Two rubber wipers lie in open pockets at the end of a plastic ball guide. A part is needed that keeps them in and protects the plastic under two screw heads. Datum: centre plane, mounting plane.
- Plastic body: 28.2 wide, height 3.7 to 13.2, with a saddle of 12.2 mm radius about height 20.5. A nut, 24 mm across, passes through that saddle.
- Wipers: 1 mm thick, flush with the body's middle, from 7.5 outward on each side.
- M2 screws at ±4.2, height 6.1, heads 3.8 mm across.
- Locating pegs, 1.9 mm, at ±12.3, height 5.5, standing 0.5 mm above the wipers.
- Raceway faces at ±14.6 and channel floor at 3.2 pass close by and must not be touched.
- At most 1.2 mm is free under the heads.
- Grease, dust, 500 mm/s.
- 3,000 a year, two to a stage.

It is a flat cover with four holes, so it is laser-cut from 304 sheet and tumbled to take the burrs off the rubber's side. Stainless needs no coating in the dust.

At 0.5 mm thick it ends flush with the pegs and fits under the heads. Steel under a 3.8 mm head spreads the clamping over the plastic land between the wipers, which would creep under the head alone.

The outline repeats the plastic body's: full width to back both wipers up to the raceways, and the same saddle for the nut. That leaves 0.5 mm to each raceway and to the floor. The wipers' lips reach past it into the grooves.

All four holes are 2.2 mm. They clear the screws and pegs alike, and 0.7 mm of steel remains outside the peg holes.

The part in build123d (millimetres):

```python
"""Wiper plate. Keeps the wipers in their recesses, and spreads the screws' load on the plastic body."""

from build123d import *

AXIS_Z = 20.5  # axis of the nut and of the saddle
CLEARANCE = {1.6: 1.8, 2: 2.2, 2.5: 2.9, 3: 3.4, 4: 4.5}
TURN_TOP = 13.2
TURN_SCREW_AT = (4.2, 6.1)
PEG_AT = (12.3, 5.5)
WIPER_PLATE_T = 0.5
BLOCK_W = 28.2
BLOCK_Z = 3.7
NUT_D = 24
NUT_ENTRY_D = NUT_D + 0.4
SIDES = (-1, 1)


def across(x):
    """The plane square to the travel at x; its sketches are in y and z."""
    return Plane.YZ.offset(x)


def patch(u0, u1, v0, v1, radius=0, mode=Mode.ADD):
    """A rectangle by its edges."""
    with Locations(((u0 + u1) / 2, (v0 + v1) / 2)):
        if radius:
            RectangleRounded(abs(u1 - u0), abs(v1 - v0), radius, mode=mode)
        else:
            Rectangle(abs(u1 - u0), abs(v1 - v0), mode=mode)


def turnaround_outline():
    """The plastic body's outline, seen along the travel; the nut passes over its middle."""
    with BuildSketch() as outline:
        patch(-BLOCK_W / 2, BLOCK_W / 2, BLOCK_Z, TURN_TOP)
        with Locations((0, AXIS_Z)):
            Circle(NUT_ENTRY_D / 2, mode=Mode.SUBTRACT)
    return outline.sketch


with BuildPart() as plate:
    with BuildSketch(across(0)):
        add(turnaround_outline())
        with Locations(*[(s * y, z) for y, z in (TURN_SCREW_AT, PEG_AT) for s in SIDES]):
            Circle(CLEARANCE[2] / 2, mode=Mode.SUBTRACT)
    extrude(amount=WIPER_PLATE_T)

result = plate.part
```
